An oil-mist lubricator lifts its oil by the pressure drop across a throat in the air passage, and that drop must reach 11 mbar at only 50 Nl/min, with the line at 6.3 bar. The same passage must let 1,200 Nl/min through, and let the line vent backwards. Taking the throat's downstream face as datum, the throat is 7.2 mm in diameter in an insert 14 mm across. The housing's bore there is about 14.1 mm and ends in a shoulder 2 mm downstream, with a 10.4 mm opening behind it for anything that moves. The air carries oil mist. Design the part that makes the drop, for 50,000 units a year.

An open 7.2 mm throat gives only about 35 Pa at 50 Nl/min, so something must nearly close it and then get out of the way. A rubber tongue does both without a hinge or spring.

The tongue is a 7 mm disc, which leaves 0.1 mm round it except at its root, or 1.7 mm². Eleven millibar drives air through that at about 16 m/s: 16 × 1.7 mm² at 7.3 bar absolute is some 12 Nl/min. That is well under 50, though still to be measured.

A root 5 mm wide and 2 mm thick ties the disc to a ring and bends either way, so the line can vent back. The ring is 14 mm outside and 11.5 inside. It is 2.5 mm thick in 2 mm of room, so a 20% squeeze holds it.

Nitrile rubber stands the oil, and the flap is moulded in one piece.

The part in FreeCAD (millimetres):

```python
"""Flap. The tongue fills the throat at rest, so that even a small flow makes the pressure drop that lifts the oil. It bends both ways: the line vents back through it."""

import FreeCAD as App
import Part
from FreeCAD import Vector

PLAY = 0.2  # between mouldings
EDGE = 0.3
VENTURI_D = 14
VENTURI_THROAT = 7.2
FLAP_T = 2.5
FLAP_BORE = 11.5
TONGUE_D = VENTURI_THROAT - PLAY
TONGUE_T = 2
TONGUE_ROOT_W = 5


def ring(d, bore, length):
    return Part.makeCylinder(d / 2, length).cut(Part.makeCylinder(bore / 2, length))


tongue = Part.makeCylinder(TONGUE_D / 2, TONGUE_T)
root = Part.makeBox(TONGUE_ROOT_W, FLAP_BORE / 2 + EDGE, TONGUE_T, Vector(-TONGUE_ROOT_W / 2, 0, 0))
flap = ring(VENTURI_D, FLAP_BORE, FLAP_T).multiFuse([tongue, root]).removeSplitter()

result = flap
Part.show(result)
```
